- Holds the oil of a small hydraulic ram, in the ring of room round its cylinder.
- Cylinder: 34.9 mm outside, on the same axis.
- Ends: each sits in a round recess, 48 mm across and 3 mm deep, on a rubber gasket 44 to 48 mm across and 2 mm thick. The recess floors are 291 mm apart, and each gasket should be squeezed by 0.4 mm.
- A steel bar crosses 26 mm above the axis, and a 50.8 mm wide tube runs along 45 mm above it. Oil is filled from above with the ram in place.
- Filler plug: rubber, snaps into an 8 mm hole in a thin wall.
- The sealed air inside reaches about 0.6 bar above the outside.
- 3,000 a year. Tube stock in inch sizes. Wet floors.

Pressure hardly matters here: 0.06 MPa in a 47.6 mm tube with a 1.5 mm wall gives about 1 MPa. The gaskets and the room decide the shape.

A 47.6 mm outside diameter drops into the 48 mm recesses and passes 2 mm under the crossing bar. The 1.5 mm wall puts its whole end face on the gasket, and it leaves a ring nearly 5 mm wide round the cylinder, or about 170 ml.

Two gaskets squeezed to 1.6 mm leave 291 − 3.2 = 287.8 mm for the length. The ends are turned square, because they are the sealing faces.

The one hole is the 8 mm filler, 120 mm from one end. The tank is fitted with it turned 45° from the top, so that it can be reached beside the tube overhead.

Mild steel S235 is enough. The outside is powder coated, with the sealing faces masked.

The model, in FreeCAD:

```python
"""Tank."""

import FreeCAD as App
import Part
from FreeCAD import Vector

OPENING, CLOSING = 260, 15
BLOCK_Y = 92
BLOCK_L = 46
RAM_FLOOR = 28
RECESS_H = 3
PISTON_NOSE = 4
PISTON_HEAD = 16
PISTON_TAIL = 28
TANK_D = 47.625
TANK_WALL = 1.5
GASKET_SET = 1.6
FILLER_D = 8
FILLER_AT = 120
NUT_DEPTH = 20
PISTON_L = PISTON_NOSE + PISTON_HEAD + PISTON_TAIL
PISTON_Y = BLOCK_Y + RAM_FLOOR + OPENING
NUT_Y = PISTON_Y + CLOSING + PISTON_L - NUT_DEPTH
TANK_Y = BLOCK_Y + BLOCK_L - RECESS_H + GASKET_SET
TANK_L = NUT_Y + RECESS_H - GASKET_SET - TANK_Y

filler = Part.makeCylinder(
    FILLER_D / 2, TANK_D, Vector(0, 0, FILLER_AT), Vector(0, -1, 0)
)

outer = Part.makeCylinder(TANK_D / 2, TANK_L)
bore = Part.makeCylinder(TANK_D / 2 - TANK_WALL, TANK_L)
tank = outer.cut(bore).cut(filler)

result = tank
Part.show(result)
```
